Inside a resuscitation manikin's chest, this plate takes the rescuer's push and passes it to springs. It travels 60 mm down, about a hundred times a minute, with up to 500 N.

Origin: the chest's centre; x sideways, y headward.
- Above: two M4 posts at (0, ±15.5) bring in the push. A loose lung bag must be supported: it spans 88 mm to each side, from y = -123 to 44, except within 41 mm of the centreline below y = -44.
- Its valve, 20 mm across with a side nozzle reaching x = 12, hangs through at (30, 34).
- Below: four springs at (±62, ±32), 101 N each at full depth, in cups held by M4 screws. Guide rods at (±29, 0), M5. Depth sensor rod at the centre, M3.
- Two 8 mm posts slide through at (±97, -58).
- A motor housing, 61 mm wide, stands on the centreline below y = -57; the plate passes beside it.
- The trunk's opening is 106 mm to each side at y = -148 and 113 at y = 35.

200 a year.

The push comes in at the middle and goes out to springs 62 mm away, so the plate bends about its centreline. At 500 N the springs and the rod stops give about 14 N m there. The section is 104 mm long, less 11 mm of holes; 3 mm of steel makes that 100 MPa, against a yield of 235 MPa.

Flat mild steel, laser cut and zinc plated, needs no tool. The threads for posts, cups and sensor are tapped straight into it, which saves nuts in a place that is hard to reach.

The outline follows the lung bag. Two lobes reach down to y = -131, with a gap of 66 mm between them that clears the motor housing by 2.5 mm along each side. At the housing's corners only 1 mm is left, because the gap's inner corners are rounded by 10 mm. They must be rounded by 5 mm before the plate is cut, which gives 2.5 mm there too. At 104 mm to each side, it still drops in through the trunk's opening.

A slot 21 mm wide and 31 mm long lets the valve through with its nozzle, so bag and valve change as one. The sliding posts get 8.5 mm holes, and the guide rods' screws 5.5 mm.

CAD program (CadQuery, mm):

```python
"""Pressure plate."""

import math
import cadquery as cq

LEFT, RIGHT = 1, -1
SIDES = {LEFT: "left", RIGHT: "right"}

CLEAR = {2: 2.4, 3: 3.4, 4: 4.5, 5: 5.5, 6: 6.6}


def both(*spots):
    """Each spot on the left and on the right."""
    return [(side * x, *rest) for x, *rest in spots for side in SIDES]


def whole(*half):
    """An outline from the corners of its +x half."""
    return [*half, *[(-x, *rest) for x, *rest in half[::-1] if x]]


PLATE_T = 3
CHEST_SPRINGS = both((62, -32), (62, 32))
PRESSURE_PLATE = whole((33, -52, 10), (33, -131, 12), (99, -131, 20), (104, -72, 60), (104, 15, 30), (72, 52, 25))  # its two lobes pass beside the motor housing
RIB_SCREWS = both((97, -58))
RIB_POST_D = 8
GUIDE_X = 29
STERNUM_POSTS = [(0, 15.5), (0, -15.5)]
LUNG_VALVE = (20, 23)
LUNG_VALVE_AT = (30, 34)
LUNG_INLET = (-18, 0, -13)


def outline(corners):
    """A closed outline from corners x, y, radius."""
    points = [cq.Vector(x, y) for x, y, _ in corners]
    sketch = cq.Workplane("XY")
    for k, (_, _, radius) in enumerate(corners):
        p = points[k]
        back, on = (points[k - 1] - p).normalized(), (points[(k + 1) % len(points)] - p).normalized()
        half = back.getAngle(on) / 2
        run = radius / math.tan(half)
        start, end = p + back * run, p + on * run
        middle = p + (back + on).normalized() * (radius / math.sin(half) - radius)
        sketch = sketch.lineTo(start.x, start.y) if k else sketch.moveTo(start.x, start.y)
        sketch = sketch.threePointArc((middle.x, middle.y), (end.x, end.y))
    return sketch.close()


barb = -LUNG_INLET[0] - LUNG_VALVE[0] / 2 + 2

plate = (
    outline(PRESSURE_PLATE)
    .extrude(PLATE_T)
    .faces(">Z")
    .workplane(origin=(0, 0, PLATE_T))
    .pushPoints(both((GUIDE_X, 0)))
    .hole(CLEAR[5])
    .pushPoints(RIB_SCREWS)
    .hole(RIB_POST_D + 0.5)
    .pushPoints([(LUNG_VALVE_AT[0] - barb / 2, LUNG_VALVE_AT[1])])
    .slot2D(barb + LUNG_VALVE[0] + 1, LUNG_VALVE[0] + 1)
    .cutThruAll()
    .pushPoints(CHEST_SPRINGS + STERNUM_POSTS)
    .hole(4)
    .pushPoints([(0, 0)])
    .hole(3)
)

result = plate
```
